This block ends a jib's swing on one side. It holds a polyurethane buffer and passes the blow into a slotted disc.

Measure radii from the swing axis, angles back from the buffer's nose, and heights from the disc's top. The buffer is an arc on radius 289, 30 wide, 16 thick and 18° long, with a heel 36.6 wide. Its first 5.4° (27 mm) must stand free. Pressed in fully, it swells to 35.3 × 19.4. The striker meets it between heights 8 and 23.

A cover, 42 wide and hollowed 4 mm, closes the top with M4 screws at 6.8 and 12.8°. The disc is 8 thick and ends at radius 310. Its slots, 48 × 14, lie every 13.85° on radius 292. Two M12 screws come up through them and together pull 79 kN. The block must hold 8.7 kN along the circle, and be movable round it. Forty a year.

Friction has to hold the block, since slots give no positive stop: 79 kN × 0.15 is about 12 kN against 8.7. Five M12 threads, 5° apart on radius 292, let the fitter pick two that lie over slots.

The buffer lies in a trough 36 wide, which grips its 36.6 heel and leaves 0.7 mm when it swells. The floor is 8 high, level with the striker. With 17 mm of trough and 4 of cover there are 21 mm for a swollen height of 19.4. Behind the trough the block runs on to 33.5° and takes the push.

The walls beside the trough are 3 mm, so the block is 42 wide there and ends flush with the disc. Further back it steps down to 36 wide and 20 high. It is cut from S355 plate; the step, trough and threads are milled. Steel suits the M12 threads, two of which have only the 8 mm floor.

CAD program (build123d, mm):

```python
"""Right stop."""

import math
from build123d import *

SLOT_R = 292
STOP_R, STOP_W, STOP_H = 289, 36, 20
STOP_WIDE = 42
STOP_HIGH = 25
STOP_FROM, STOP_TO, STOP_CORNER = -33.5, -5.4, 10  # angles from the buffer's nose
STOP_HOLE_ANGLES = [-30.3 + 5 * k for k in range(5)]  # M12; two that lie over slots take a long and a short screw, and hold 12 kN by friction
COVER_FROM, COVER_TO, COVER_CORNER, COVER_SCREW_ANGLE = -18.6, -1, 2, 3
COVER_MID = (COVER_FROM + COVER_TO) / 2
PAD_BACK = -18
TROUGH_W = 36
TROUGH_DEPTH = 17
TROUGH_CORNER = 6.5
STOP_FLOOR = STOP_HIGH - TROUGH_DEPTH


def polar(r, angle):
    return r * math.cos(math.radians(angle)), r * math.sin(math.radians(angle))


def turned(point, angle):
    c, s = polar(1, angle)
    return point[0] * c - point[1] * s, point[0] * s + point[1] * c


STOP_HOLES = [polar(SLOT_R, a) for a in STOP_HOLE_ANGLES]
COVER_SCREWS = [polar(STOP_R, way * COVER_SCREW_ANGLE) for way in (-1, 1)]
STOP_COVER_HOLES = [turned(p, COVER_MID) for p in COVER_SCREWS]


def holes(points, d):
    with Locations(*points):
        Hole(d / 2)


def band(r, wide, start, end, radius=0):
    """A curved strip round the origin, on the middle radius r, between two angles."""
    with BuildSketch() as shape:
        with BuildLine():
            outer = CenterArc((0, 0), r + wide / 2, start, end - start)
            inner = CenterArc((0, 0), r - wide / 2, start, end - start)
            Line(inner @ 0, outer @ 0)
            Line(inner @ 1, outer @ 1)
        make_face()
        if radius:
            fillet(shape.vertices(), radius)
    return shape.sketch


def nearest(sketch, *points):
    return [sketch.vertices().sort_by_distance((*p, 0))[0] for p in points]


def base_stop_blank():
    with BuildSketch() as blank:
        add(band(STOP_R, STOP_W, STOP_FROM, STOP_TO))
        add(band(STOP_R, STOP_WIDE, COVER_FROM, STOP_TO))
        fillet(nearest(blank, *[polar(STOP_R + way * STOP_W / 2, STOP_FROM) for way in (-1, 1)]), STOP_CORNER)
        fillet(nearest(blank, *[polar(STOP_R + way * STOP_WIDE / 2, COVER_FROM) for way in (-1, 1)]), COVER_CORNER)
    return blank.sketch


def trough():
    return band(STOP_R, TROUGH_W, PAD_BACK, 0, TROUGH_CORNER)


with BuildPart() as part:
    extrude(base_stop_blank(), amount=STOP_HIGH)
    with BuildSketch(Plane.XY.offset(STOP_H)):  # step down to the free holes
        add(band(STOP_R, 2 * STOP_W, STOP_FROM - 1, COVER_FROM))
    extrude(amount=STOP_HIGH, mode=Mode.SUBTRACT)
    with BuildSketch(Plane.XY.offset(STOP_FLOOR)):  # trough of the buffer
        add(trough())
    extrude(amount=TROUGH_DEPTH, mode=Mode.SUBTRACT)
    holes(STOP_HOLES, 12)
    holes(STOP_COVER_HOLES, 4)

result = part.part
```
